- Datum: x from the front of a rail's inner member, y from its centreline, d down from its web's inner face.
- The part lives in that channel (leg faces y ±10.44) and hooks a post on the middle member at full travel.
- Post, at full travel: x 329 to 335, y 7.1 to 9.4, d 0.4 to 4.6; rear face leans 12°, corners at y 7.1 are rounded 0.4. A gusset behind it rises to d 3.6.
- Pivot: x 358, y 0; shoulder 4.5 × 2.4, head 6.4 × 0.8.
- Return spring: 1.6 mm wire at d 1.2; loop centred at (347.7, -4.2), 5.4 inside; tip at (313.5, -2.5); free, its 34 mm legs open 3° more.
- A finger can reach only x under 321; a chassis screw needs x under 297.
- Below, parts pass at d 4.6, and a rivet head at d 3.8 within y 0.4 to 6.8.
- Must hold a 250 N pull, yield to a push of 25 to 60 N, let go when pressed towards -y, and ride over the post from either side.
- Dry room; 60,000 a year.

One lever can stop, hold and release if the two walls of its notch differ. The rear wall, 23 mm from the pivot, leans 12 degrees. That still leaves about 7 degrees of undercut towards the pivot, so the pull draws it onto the post. The front wall is sloped to cam off under a push; I estimate 44 N, to be tested.

I mould it in acetal, which slides well on the post. The 250 N falls on a flat of about 1.8 × 2.9 mm, or 48 MPa. The lever is 3 mm thick and 65 mm long.

Pressed by 7.2 degrees, its back lies along the far leg and the catch clears the post by 0.4 mm. The grip is 18 mm long, ends at x 316, and is raised by 1 mm to d 4.3. A ramp in front of the notch and a long slope behind it lift the lever over the post in either direction.

The hub is counterbored for the rivet's head, and a bay under the web takes the spring, with a boss for its loop.

CAD program (CadQuery, mm):

```python
"""Latch, at rest. x and y are the brief's; z rises towards the web, whose inner face is at z 11.5, so d = 11.5 - z."""

from math import cos, radians, sin, tan
import cadquery as cq

HEIGHT = 45
DEPTH = 12.7
T, R = 1.2, 1.2  # strip and inside bend radius of the three members
DRAFT = 1
BALL = 4.5  # graded to the gauged raceways
PRELOADS = 0.03, 0.005  # outer and inner rows; the inner so light that its member skids out by hand
RACE = 0.52 * BALL
OUTER_SHIFT, INNER_SHIFT = (RACE - (BALL - preload) / 2 for preload in PRELOADS)  # a raceway's centre lies so far beyond its ball's
LEAN = 24
COS = cos(radians(LEAN))
CORNER = R + T + RACE  # from a raceway's centre to that of the web's corner
OUTER_BALL_Y = HEIGHT / 2 - T - RACE + OUTER_SHIFT
INNER_BALL_Y = OUTER_BALL_Y + OUTER_SHIFT + INNER_SHIFT - (2 * RACE + T) * COS
INNER_TRAVEL = 320
INNER_Z = DEPTH - T
INNER_WEB = INNER_BALL_Y + INNER_SHIFT - CORNER * COS
INNER_WAIST = INNER_BALL_Y + INNER_SHIFT - RACE - T
LEAD_X = 9
POST_L = 6
POST_Y = 7.1
POST_END = LEAD_X + POST_L
SHOULDER_D = 4.5
LONG_SHOULDER = 2.4
HEAD_ROOM = 6.9
PIVOT_PLAY, END_PLAY, HUB_R = 0.1, 0.08, 4.9  # a side
PIVOT_X = 358
LATCH_T, LATCH_Z, LATCH_PRESS = 3, 8.2, 7.2  # pressed so many degrees, it lies on the far leg with the catch 0.4 clear
CATCH_X, CATCH_Y, CATCH_LEAN = POST_END + INNER_TRAVEL, 9.6, 12  # the notch's rear wall stops the pull; 7 degrees of undercut draw it in
NOTCH_Y, HOLD_X, HOLD_ANGLE = POST_Y - 0.4, CATCH_X - POST_L - 0.5, 75  # its front wall is 60 degrees to the pivot's radius and yields to about 44 N
CREST_L, LATCH_RAMP = 1.4, 8
TAIL_X, GRIP_L, GRIP_Y, GRIP_W, GRIP_H = 298, 18, -0.3, 2.6, 1  # raised finger grip, with 10.7 of room beside it
LATCH_SPRING = (1.6, 34, 3.5, 1, 3)
WIRE_PLAY = 0.15
LATCH_SPRING_AT = cq.Location((314, LATCH_SPRING[0] / 2 - INNER_WEB - R, INNER_Z - R), (0, 0, 1), 4)  # its first leg lies in the inner member's bend


def hairpin_points(spring, place):
    """The centre of a fitted hairpin's loop, and the tip that presses on its lever."""
    _, leg, radius, spread, _ = spring
    c, s = cos(radians(spread)), sin(radians(spread))
    tip = (leg + radius * s - leg * c, radius + radius * c + leg * s, 0)
    return [cq.Vector(*(place * cq.Location(point)).toTuple()[0]) for point in ((leg, radius, 0), tip)]


LATCH_LOOP, LATCH_TIP = hairpin_points(LATCH_SPRING, LATCH_SPRING_AT)


def latch_back(x):
    """The edge that lies along the inner member's far leg when the latch is pressed."""
    return x, (PIVOT_X - x) * tan(radians(LATCH_PRESS)) - INNER_WAIST / cos(radians(LATCH_PRESS))


hold_foot, hold_top = (HOLD_X - (y - POST_Y) / tan(radians(HOLD_ANGLE)) for y in (NOTCH_Y, INNER_WAIST))
catch_foot, catch_top = (CATCH_X + (y - POST_Y) * tan(radians(CATCH_LEAN)) for y in (NOTCH_Y, CATCH_Y))
wire, _, radius, *_ = LATCH_SPRING
room, seat = radius + wire / 2 + WIRE_PLAY, LATCH_TIP.y + wire / 2

outline = (
    cq.Sketch()
    .polygon([
        latch_back(TAIL_X), latch_back(PIVOT_X - 2), (PIVOT_X, -HUB_R), (PIVOT_X, HUB_R), (catch_top, CATCH_Y), (catch_foot, NOTCH_Y),
        (hold_foot, NOTCH_Y), (hold_top, INNER_WAIST), (hold_top - CREST_L, INNER_WAIST),
        (hold_top - CREST_L - LATCH_RAMP, NOTCH_Y), (TAIL_X + GRIP_L, GRIP_Y), (TAIL_X, GRIP_Y), latch_back(TAIL_X),
    ])
    .vertices(cq.selectors.BoxSelector((TAIL_X - 0.1, -HEIGHT, -1), (TAIL_X + GRIP_L + 0.1, HEIGHT, 1)))
    .fillet(1)
    .reset()
    .vertices(cq.selectors.BoxSelector((hold_top - 0.1, -HEIGHT, -1), (catch_top + 0.1, HEIGHT, 1)))
    .fillet(0.3)
    .reset()
)
latch = cq.Workplane("XY", origin=(0, 0, LATCH_Z)).placeSketch(outline).extrude(LATCH_T, taper=DRAFT / 2)

# the grip is ramped at both ends, and rides over the parts that pass below
grip_foot = GRIP_L / 2 - 1
grip_top = grip_foot - GRIP_H / tan(radians(30))
grip = (
    cq.Workplane("XZ", origin=(TAIL_X + GRIP_L / 2, GRIP_Y, LATCH_Z))
    .polyline([(-grip_foot, 0), (-grip_top, -GRIP_H), (grip_top, -GRIP_H), (grip_foot, 0)])
    .close()
    .extrude(GRIP_W)
)

# the spring's bay, shut by the web
bay = (
    cq.Workplane("XY", origin=(0, 0, LATCH_LOOP.z - wire / 2 - WIRE_PLAY))
    .polyline([
        (LATCH_TIP.x - 1.5, -HEIGHT / 2), (LATCH_LOOP.x + room, -HEIGHT / 2), (LATCH_LOOP.x + room, LATCH_LOOP.y + room),
        (LATCH_TIP.x + 9, LATCH_LOOP.y + room), (LATCH_TIP.x + 0.5, seat), (LATCH_TIP.x - 1.5, seat),
    ])
    .close()
    .moveTo(LATCH_LOOP.x, LATCH_LOOP.y)
    .circle(room - wire - 2 * WIRE_PLAY)
    .extrude(LATCH_T)
)

pivot = cq.Workplane("XY", origin=(PIVOT_X, 0, LATCH_Z))
hub = pivot.circle(HUB_R).extrude(INNER_Z - END_PLAY - LATCH_Z, taper=DRAFT / 2)
bore = pivot.circle(SHOULDER_D / 2 + PIVOT_PLAY).extrude(DEPTH)
head_room = pivot.circle(HEAD_ROOM / 2).extrude(INNER_Z - LONG_SHOULDER + END_PLAY - LATCH_Z)

result = latch.union(grip).cut(bay).union(hub).cut(bore).cut(head_room)
```
